A shelf in a robot's arm holds the harness socket. One side of it still needs a support, which also carries a circuit board. The robot is built 600 times a year.

Datum: elbow axis, with z = 0 on the underside of the arm's frame.
- Frame: flat top at z = 74, with M4 threads at (-27, 46.5) and (-13, 46.5).
- Shelf: a lip hangs down with its outer face at y = 36 and 4.5 mm holes at x = -27 and -11, z = 127.
- Board: 64 x 40 mm, upright, facing the elbow axis. Its back is at y = 30, and its holes are at x = -28 and -10, z = 146 and 178.
- Elbow motor: its flank is at y = 30, up to z = 119.
- Cover: its inside comes down to z = 202 above y = 38.

The shelf and what stands on it weigh about half a kilogram, and a plug is pushed down into the socket.

The support is a strip from frame to shelf that runs on upward to hold the board. It is 2 mm DC01, laser-cut, bent once and zinc plated.

It stands on edge at y = 36 to 38, flat against the lip's outer face, and is 30 mm wide. It clears the motor by 6 mm. That gap is too narrow for a foot with screws, so the foot turns outward to y = 52, where a key comes straight down on both M4 screws.

Two 4.5 mm holes at z = 127 meet those of the lip. Above them, four 4.2 mm holes take clinched standoffs, 8 mm long, which hold the board's back at y = 30. The board is wider than the strip and overhangs it on both sides; only its holes need backing.

The top ends at z = 186, 16 mm under the cover.

The part in build123d (millimetres):

```python
"""Harness leg."""

import functools
import math
from build123d import *

CLEARANCE = {3: 3.4, 4: 4.5, 5: 5.5, 6: 6.6, 8: 9}
SHEET = 2  # panels, covers and brackets


def both_sides(*points):
    return [(x, side * y) for x, y in points for side in (1, -1)]


STANDOFF_D = {3: 4.2, 4: 7.1}
FRAME_H = 74
BEND_R = 2
ARCH_X = (-34, -4)
ARCH_HALF = 36
ARCH_FOOT = 52
ARCH_SCREWS = both_sides((-27, 46.5), (-13, 46.5))
ARCH_BOLTS = [(-8, 127), (8, 127)]
LEG_TOP = 186
BRAKE_BOARD_Z = 162
BRAKE_BOARD_HOLES = both_sides((-9, 16), (9, 16))


def eased(points):
    """A profile in which (r, z, c) is a corner with a chamfer c."""
    out = []
    for before, here, after in zip(points[-1:] + points[:-1], points, points[1:] + points[:1]):
        for other in (before, after) if len(here) > 2 else ():
            share = here[2] / math.dist(here[:2], other[:2])
            out.append((here[0] + (other[0] - here[0]) * share, here[1] + (other[1] - here[1]) * share))
        out += [here] if len(here) == 2 else []
    return out


def turned(points):
    with BuildPart() as part:
        with BuildSketch(Plane.XZ):
            Polygon(*eased(points), align=None)
        revolve(axis=Axis.Z)
    return part.part


def above(points, z):
    """Places for screws and holes that go down from height z."""
    return [Pos(x, y, z) for x, y in points]


@functools.cache
def bored(d, depth, lead=0):
    """A plain hole, with a lead-in if something is fitted into it."""
    return turned([(0, 0), (d / 2 + lead, 0), *([(d / 2, -lead)] if lead else []), (d / 2, -depth), (0, -depth)])


ARCH_MID, ARCH_W = sum(ARCH_X) / 2, ARCH_X[1] - ARCH_X[0]
LEG_BACK = Plane((ARCH_MID, ARCH_HALF + SHEET, 0), x_dir=(1, 0, 0), z_dir=(0, -1, 0)).location
BRAKE_BOARD_SEAT = LEG_BACK * Pos(0, BRAKE_BOARD_Z)


def bent_strip(corners, bends):
    """A strip of the bracket's width, from its section; bends lists the outer and the inner corner of each."""
    with BuildPart() as strip:
        with BuildSketch(Plane.YZ.offset(ARCH_X[0])) as section:
            Polygon(*corners, align=None)
            for pair in bends:
                for k, radius in zip(pair, (BEND_R + SHEET, BEND_R)):
                    fillet(section.vertices().sort_by_distance((*corners[k], 0))[0], radius)
        extrude(amount=ARCH_W, dir=(1, 0, 0))
    return strip.part


outer, foot = ARCH_HALF + SHEET, FRAME_H + SHEET
with BuildPart() as leg:
    add(bent_strip([(ARCH_HALF, LEG_TOP), (outer, LEG_TOP), (outer, foot), (ARCH_FOOT, foot), (ARCH_FOOT, FRAME_H), (ARCH_HALF, FRAME_H)], [(5, 2)]))
    with Locations(*above(ARCH_SCREWS[::2], foot), *[LEG_BACK * at for at in above(ARCH_BOLTS, SHEET)]):
        add(bored(CLEARANCE[4], SHEET), mode=Mode.SUBTRACT)
    with Locations(*[BRAKE_BOARD_SEAT * at for at in above(BRAKE_BOARD_HOLES, SHEET)]):
        add(bored(STANDOFF_D[3], SHEET), mode=Mode.SUBTRACT)

result = leg.part
```
